A robot's column carries a sliding stop finger, and this is the rail it slides on. Measure from the column's axis, with z = 0 at the rail's underside.

Two posts stand at radius 176 mm, 27° to each side of the front. Each has a channel 21 mm wide with its floor at z 0, and is 22 mm long along the rail. From below, a shoulder screw with 18 mm of M12 thread comes up through each post into the rail.

The finger is closed all round. It is threaded over the rail's end before the posts go on, and slides 12.5° each way on PTFE. It is struck at radius 210, some 48 mm below the rail: 11 kN at the drive's peak, up to 50 kN (estimate) in a run-in. The posts take the thrust, the rail the finger's tilt. One per robot, 1,500 a year, in workshop air with splash.

If the rail took a bend, the finger would jam, so it is 42CrMo4, hardened and tempered. It is milled all round from flat bar; a curve of only 54° needs no forging.

The section is 20 × 18 mm and the same from end to end. The 20 mm leaves 0.5 mm on each side in the posts' channels at the screws. The channels are straight, so where the rail leaves them toward the front, its curve leaves only 0.14 mm on the inner side. The 18 mm takes the full length of the M12 threads, which go right through, so no nut stands in the finger's way. The ends are round, with a 10 mm radius about the screws. They stay within the posts and let the closed finger start over the rail.

The rail is tumbled smooth after tempering, since PTFE wears on a rough surface, and then blackened. Whether it stays straight after a 50 kN run-in is to be tested.

The part in build123d (millimetres):

```python
"""Stop bar."""

import math
from typing import NamedTuple
from build123d import *

WAYS = {"+X": Vector(1, 0, 0), "-X": Vector(-1, 0, 0), "+Y": Vector(0, 1, 0), "-Y": Vector(0, -1, 0), "+Z": Vector(0, 0, 1), "-Z": Vector(0, 0, -1)}
PITCH = {3: 0.5, 4: 0.7, 5: 0.8, 6: 1, 8: 1.25, 10: 1.5, 12: 1.75, 20: 1.5}  # ISO metric, coarse, but for M20, which is fine
NOTCH_DEPTH = 1.5


class Holes(NamedTuple):
    """Holes that open toward way, with their mouths at the points. kind: plain, pointed (it ends in the drill's point), reamed, dowel (reamed blind), tapped (blind) or tapped through."""
    way: str
    at: list
    d: float
    depth: float
    kind: str = "plain"

    @property
    def drilled(self):
        return self.depth + (2 * PITCH[self.d] if self.kind == "tapped" else 1.5 * (self.kind == "dowel"))


class Seat(NamedTuple):
    """A bore or spot face, with the middle of its floor at the points. lead: chamfer of its mouth; spigot: diameter left standing in it."""
    way: str
    at: list
    d: float
    height: float
    lead: float = 0
    spigot: float = 0


class Flat(NamedTuple):
    """A milled face at level, from corner low to corner high, with corners of that radius."""
    way: str
    level: float
    low: tuple
    high: tuple
    height: float
    radius: float = 0


class Undercut(NamedTuple):
    """What a disc cutter of diameter d sweeps between two levels, along lines (two points) or arcs (three)."""
    way: str
    levels: tuple
    d: float
    paths: list


class Notch(NamedTuple):
    """A V of 90 degrees for a gauge pin, between two points of its land."""
    way: str
    at: list


def point(axis, u, v, level):
    """A point by its level along an axis and its two other coordinates."""
    return Vector({"X": (level, u, v), "Y": (u, level, v), "Z": (u, v, level)}[axis[-1]])


def polar(radius, angle, centre=(0, 0)):
    return centre[0] + radius * math.cos(math.radians(angle)), centre[1] + radius * math.sin(math.radians(angle))


def spots(way, level, places):
    return way, [point(way, u, v, level) for u, v in places]


def facing(way, at=(0, 0, 0), x=None):
    """The place of a piece whose own z points that way."""
    return Location(Plane(at, WAYS[x or ("+Y" if "X" in way else "+X")], WAYS[way]))


BAR_RADIUS = 176
BAR_WIDTH = 20
BAR_THICK = 18
POST_ANGLE = 27
POSTS = [polar(BAR_RADIUS, side * POST_ANGLE) for side in (1, -1)]
BAR_THREADS = Holes(*spots("+Z", BAR_THICK, POSTS), 12, BAR_THICK, "tapped through")


def corners(points, inset=0.0):
    """A closed outline as runs of one point, or three for an arc. A third number rounds that corner; inset moves an anticlockwise outline inward."""
    runs = []
    for before, here, after in zip(points[-1:] + points[:-1], points, points[1:] + points[:1]):
        at = complex(*here[:2])
        into, out = (way / abs(way) for way in (at - complex(*before[:2]), complex(*after[:2]) - at))
        turn = math.atan2((out / into).imag, (out / into).real)
        at += 1j * (into + out) * inset / (1 + math.cos(turn))
        if len(here) == 2:
            runs.append([at])
            continue
        radius = max(abs(here[2]) - math.copysign(1, turn) * inset, 0.5)
        back = radius * math.tan(abs(turn) / 2)
        runs.append([at - into * back, at + (out - into) / abs(out - into) * (math.hypot(radius, back) - radius), at + out * back])
    return [[(p.real, p.imag) for p in run] for run in runs]


def chamfered(profile):
    """A turned profile of (radius, level), in which a positive third number chamfers the corner and a negative one rounds it."""
    points = []
    for before, here, after in zip(profile[-1:] + profile[:-1], profile, profile[1:] + profile[:1]):
        if len(here) == 2 or here[2] < 0:
            points.append(here)
        else:
            points += [tuple(a + (b - a) * here[2] / math.dist(here[:2], other[:2]) for a, b in zip(here[:2], other)) for other in (before, after)]
    return points


def sketch(runs, place):
    edges = []
    for run, following in zip(runs, runs[1:] + runs[:1]):
        if len(run) == 3:
            edges.append(Edge.make_three_point_arc(*(place(*p) for p in run)))
        edges.append(Edge.make_line(place(*run[-1]), place(*following[0])))
    return Face(Wire(edges))


def outline(axis, level, points, inset=0.0):
    """A sketch across an axis."""
    return sketch(corners(points, inset), lambda u, v: point(axis, u, v, level))


def oblong(low, high, radius=0):
    return [(u, v, radius) if radius else (u, v) for u, v in (low, (high[0], low[1]), high, (low[0], high[1]))]


def slot(length, radius, place):
    """A sketch with round ends, from the origin along the first coordinate."""
    return sketch([[(length, -radius), (length + radius, 0), (length, radius)], [(0, radius), (-radius, 0), (0, -radius)]], place)


def half(profile, axis="Z", centre=(0, 0)):
    """Half a section and its axis, for revolve."""
    return sketch(corners(chamfered(profile)), lambda r, level: point(axis, centre[0] + r, centre[1], level)), Axis(point(axis, *centre, 0), WAYS["+" + axis])


def spun(profile):
    face, axis = half(profile)
    return Solid.revolve(face, 360, axis)


def swept(cut):
    """The solids that a feature's cutter takes away."""
    if isinstance(cut, Flat):
        return [Solid.extrude(outline(cut.way, cut.level, oblong(cut.low, cut.high, cut.radius)), WAYS[cut.way] * cut.height)]
    if isinstance(cut, Notch):
        land, length = Plane(cut.at[0], cut.at[1] - cut.at[0], WAYS[cut.way]), (cut.at[1] - cut.at[0]).length
        rims = [slot(length, NOTCH_DEPTH - depth, lambda u, v: land.from_local_coords((u, v, -depth))).outer_wire() for depth in (-0.2, NOTCH_DEPTH - 0.1)]
        return [Solid.make_loft(rims, True)]
    if isinstance(cut, Undercut):
        faces = []
        for path in cut.paths:
            if len(path) == 1:  # once round the axis
                rim = Edge.make_circle(path[0][0] + cut.d / 2, Plane(point(cut.way, 0, 0, cut.levels[0]), z_dir=WAYS[cut.way]))
                faces.append(Face(Wire([rim])))
                continue
            stations = [complex(*p) for p in path]
            sides = [(p / abs(p) if len(path) == 3 else -1j * (stations[1] - stations[0]) / abs(stations[1] - stations[0])) * cut.d / 2 for p in stations]
            outer, inner = ([point(cut.way, (p + way * s).real, (p + way * s).imag, cut.levels[0]) for p, s in zip(stations, sides)] for way in (1, -1))
            tips = [point(cut.way, p.real, p.imag, cut.levels[0]) for p in (stations[0] - 1j * sides[0], stations[-1] + 1j * sides[-1])]
            flanks = [Edge.make_three_point_arc(*side) if len(path) == 3 else Edge.make_line(*side) for side in (outer, inner)]
            faces.append(Face(Wire([flanks[0], Edge.make_three_point_arc(outer[-1], tips[1], inner[-1]), flanks[1], Edge.make_three_point_arc(inner[0], tips[0], outer[0])])))
        return [Solid.extrude(face, WAYS["+" + cut.way[1]] * (cut.levels[1] - cut.levels[0])) for face in faces]
    r = cut.d / 2
    if isinstance(cut, Seat) and cut.spigot:
        s = cut.spigot / 2
        profile = [(s, 0), (r, 0), (r, cut.height), *([(s - cut.lead, cut.height), (s, cut.height - cut.lead)] if cut.lead else [(s, cut.height)])]
    elif isinstance(cut, Seat):
        profile = [(0, 0), (r, 0), *([(r, cut.height - cut.lead), (r + cut.lead, cut.height)] if cut.lead else [(r, cut.height)]), (0, cut.height)]
    elif cut.kind == "tapped":
        core = r - PITCH[cut.d] / 2
        profile = [(0, -cut.drilled), (core, -cut.drilled), (core, -cut.depth), (r, -cut.depth), (r, 0), (0, 0)]
    elif cut.kind == "dowel":
        profile = [(0, -cut.drilled - 0.36 * r), (r - 0.1, -cut.drilled), (r - 0.1, -cut.depth), (r, -cut.depth), (r, 0), (0, 0)]
    else:
        profile = [(0, -cut.depth - r / math.tan(math.radians(59)) * (cut.kind == "pointed")), (r, -cut.depth), (r, 0), (0, 0)]
    return [facing(cut.way, at) * spun(profile) for at in cut.at]


def machine(*cuts, at=Location()):
    """Cuts the features from the piece that is being built."""
    if cuts:
        add([at * solid for cut in cuts for solid in swept(cut)], mode=Mode.SUBTRACT)


def bar_plan(width, angle):
    """The sketch of a strip along the bar's arc."""
    with BuildSketch() as plan:
        SlotArc(Edge.make_three_point_arc(*(polar(BAR_RADIUS, turn) for turn in (-angle, 0, angle))), width)
    return plan.face()


with BuildPart() as bar:
    extrude(bar_plan(BAR_WIDTH, POST_ANGLE), BAR_THICK, (0, 0, 1))
    machine(BAR_THREADS)

result = bar.part
```
